The robot's harness twists by half a turn either way between its base and its turret. At each end of that length something must grip the cables, so that they neither slip nor chafe.

Both places offer a round seat, 88 mm across and 20 mm deep: one in a cast-iron wall, the other in a plastic collar with a ledge at its bottom. Seven lines pass: a hose of 28.5 mm, three cables of 13 mm and three of 9 mm. They arrive with their plugs on, and the plugs are much thicker than the cables. The lines should keep the same pattern at both ends.

Some oil mist must be expected. One design should serve both seats, which makes 400 a year.

Since the plugs can't go through close holes, each line must enter from the side. The bush is a disc of oil-resistant NBR, 20 mm thick, with seven holes of the lines' own diameters. A 1.2 mm slit runs from each hole to the rim.

The disc is 92 mm across and goes into an 88 mm seat. Its rim shortens by about 12.6 mm, while the seven slits together are only 8.4 mm wide. So they close, and what is left of the squeeze grips the lines. No clamp or screw is needed.

The thick hose lies 16 mm off the centre, with the cables spread round the rest. At least 9 mm of rubber stays between neighbouring holes, and 7 mm between a hole and the rim.

All of this is a flat outline, so a water jet cuts it from 20 mm sheet. A laser would char rubber this thick, and leave the holes tapered. A mould wouldn't pay at 400 a year.

The part in CadQuery (millimetres):

```python
"""Harness bush."""

import math
import cadquery as cq

BUSH_D = 92
BUSH_THICK = 20
BUSH_SLIT = 1.2
HOSE = 28.5
POWER_CABLE = 13
SIGNAL_CABLE = 9
HARNESS = {"hose": (HOSE, -16, 0), "J1 power": (POWER_CABLE, 26, -9), "J1 signal": (SIGNAL_CABLE, 30, 12), "J2 power": (POWER_CABLE, -8, 31), "J2 signal": (SIGNAL_CABLE, 12, 32),
           "J3 power": (POWER_CABLE, -8, -31), "J3 signal": (SIGNAL_CABLE, 12, -32)}  # diameter, and place from the bush's centre


def harness_bush():
    """Each cable is pushed in sideways, through its own slit."""
    bush = cq.Workplane("XY").circle(BUSH_D / 2).extrude(BUSH_THICK)
    for d, x, y in HARNESS.values():
        cable = cq.Workplane("XY").center(x, y).circle(d / 2).extrude(BUSH_THICK)
        slit = (
            cq.Workplane("XY")
            .box(BUSH_D, BUSH_SLIT, BUSH_THICK, centered=(False, True, False))
            .rotate((0, 0, 0), (0, 0, 1), math.degrees(math.atan2(y, x)))
            .translate((x, y, 0))
        )
        bush = bush.cut(cable).cut(slit)
    return bush


result = harness_bush()
```
